A benchtop robot's base needs a lid over its left electrical bay. Operators rest hands and tools on it, and adhesive may drip there. Measure x leftward from the centre line and y from the front face.

- The base ends at x 310 and is 790 mm deep.
- A moving table support passes with its outer face at x 104. The lid must not touch it, yet should leave little gap.
- Supports below: a web at x 105 to 113, end walls 10 mm thick, a side wall with its top at x 280 to 310, and two pillars at x 208, y 138 and 652.
- M3 threads: end walls at x 194 and 302, 5 mm in from each end of the base; side wall at x 302, y 135, 247, 395, 543 and 655; one in each pillar.
- The top must wipe clean, and the bay must open for service.
- The bay holds 230 V wiring, so the lid must be earthed. The pillars are bare aluminium and stand on the earthed floor tray.
- 25 needed yearly.

A flat sheet is enough, because supports already lie under all four edges and near the middle of the span. I use 2.5 mm aluminium 5052-H32, cut by laser to 205 x 790 mm.

The inner edge is at x 105. That leaves 1 mm to the moving support and lets the edge rest on the 8 mm web. No screws are needed along it.

Eleven M3 screws hold the sheet: four into the end walls, five into the side wall and two into the pillars. Their countersinks are about 1.7 mm deep, so the heads lie flush and some straight hole remains below. A wiped cloth or a sliding tray meets no heads.

With no bends, the only work after the laser is countersinking and paint. The two countersinks over the pillars are masked before painting. Their screws then seat on bare metal and earth the lid through the pillars; with paint under every head, a loose mains wire could make it live. The whole bay opens when one piece is taken off.

The model, in CadQuery:

```python
"""Left deck. Leftward x is negative here, and the top face lies on z = 0."""

import cadquery as cq


def pair(half, middle=0):
    return (middle - half, middle + half)


def grid(xs, ys):
    """All points whose coordinates are these numbers."""
    return [(x, y) for x in xs for y in ys]


CLEARANCE = {3: 3.4, 4: 4.5, 5: 5.5, 6: 6.6}
BASE_W = 620
BASE_D = 790
BASE_MID = BASE_D / 2
DECK_T = 2.5
WALL_T = 10
SLOT_X = (99, 105)
DECK_EDGE_X = 302
DECK_MID_X = 194
DECK_END_Y = pair(BASE_MID - WALL_T / 2, BASE_MID)
DECK_SIDE_Y = (*pair(260, BASE_MID), *pair(148, BASE_MID), BASE_MID)
PILLAR_X = 208
PILLAR_Y = pair(257, BASE_MID)


def countersunk(body, points, m):
    """For ISO 10642 heads."""
    return (
        body.faces(">Z")
        .workplane(origin=(0, 0, 0))
        .pushPoints(points)
        .cskHole(CLEARANCE[m], 2.24 * m, 90)
    )


def side_deck_screws(side):
    return (
        grid((side * DECK_MID_X, side * DECK_EDGE_X), DECK_END_Y)
        + grid((side * DECK_EDGE_X,), DECK_SIDE_Y)
        + grid((side * PILLAR_X,), PILLAR_Y)
    )


side = -1

deck = (
    cq.Workplane("XY")
    .moveTo(side * (SLOT_X[1] + BASE_W / 2) / 2, BASE_MID)
    .rect(BASE_W / 2 - SLOT_X[1], BASE_D)
    .extrude(-DECK_T)
)
deck = countersunk(deck, side_deck_screws(side), 3)

result = deck
```
